A pivot pin joins a jack's pump plunger to the sheet-metal socket of its handle.

- The socket has two cheeks, each 2.5 mm thick, with an 11.5 mm gap between them. The plunger, 10.94 mm across, stands in the gap. All three have 7.2 mm holes in line.
- On each downstroke the plunger pushes back with up to 4.14 kN, shared by the cheeks. The socket swings by 51° on the pin.
- The pin goes in from one side, by hand, and is secured on the other with a bought DIN 6799 size 6 clip. It has to come out again when the seal is changed.
- It may turn in its holes and needs a little end play.
- Exposed to rain and dirt.
- One per jack: 50,000 a year.

The holes ask for a 7 mm shank. Taking the plunger's push as spread over its width, the bending moment is 2.07 kN x 4.3 mm = 8.9 N m. On a section modulus of 33.7 mm³ that is about 264 MPa, with 54 MPa of shear. The pin also rubs in its holes, so I choose bolt steel 23MnB4, cold headed, grooved, hardened and blackened.

The grip over both cheeks is 16.5 mm. The clip's groove begins 0.5 mm beyond it, which gives the end play. It is 0.75 mm wide with a 6 mm root, and lies outside the loaded length. Another 2 mm of shank stands behind it, so the groove's edge can't break away, and the end is chamfered for easy entry.

The head is 10 mm across and 1.5 mm thick, well over the 7.2 mm hole. It carries a round boss, 8 mm across and 2.5 mm high.

CAD program (CadQuery, mm):

```python
"""Plunger pin."""

import cadquery as cq

BREAK = 0.5
PLUNGER_D = 11
PIN_D = 7
PIN_HEAD_D = 10
PIN_HEAD_T = 1.5
PIN_BOSS_D = 8
PIN_BOSS_H = 2.5
CLIP_GROOVE = 6
CLIP_SLOT = 0.75
PIN_END, END_PLAY = 2, 0.5
SOCKET_T = 2.5
PLUNGER_GAP = PLUNGER_D + 0.5
PLUNGER_GRIP = PLUNGER_GAP + 2 * SOCKET_T

clip = -PLUNGER_GRIP - END_PLAY
end = clip - CLIP_SLOT - PIN_END

head = cq.Workplane("XY").circle(PIN_HEAD_D / 2).extrude(PIN_HEAD_T).faces(">Z").chamfer(BREAK)
boss = (
    cq.Workplane("XY", origin=(0, 0, PIN_HEAD_T))
    .circle(PIN_BOSS_D / 2)
    .extrude(PIN_BOSS_H)
    .faces(">Z")
    .chamfer(BREAK)
)
shank = (
    cq.Workplane("XY", origin=(0, 0, end))
    .circle(PIN_D / 2)
    .extrude(-end)
    .faces("<Z")
    .chamfer(BREAK)
)
groove = (
    cq.Workplane("XY", origin=(0, 0, clip - CLIP_SLOT))
    .circle(PIN_HEAD_D / 2)
    .circle(CLIP_GROOVE / 2)
    .extrude(CLIP_SLOT)
)

result = shank.cut(groove).union(head).union(boss)
```
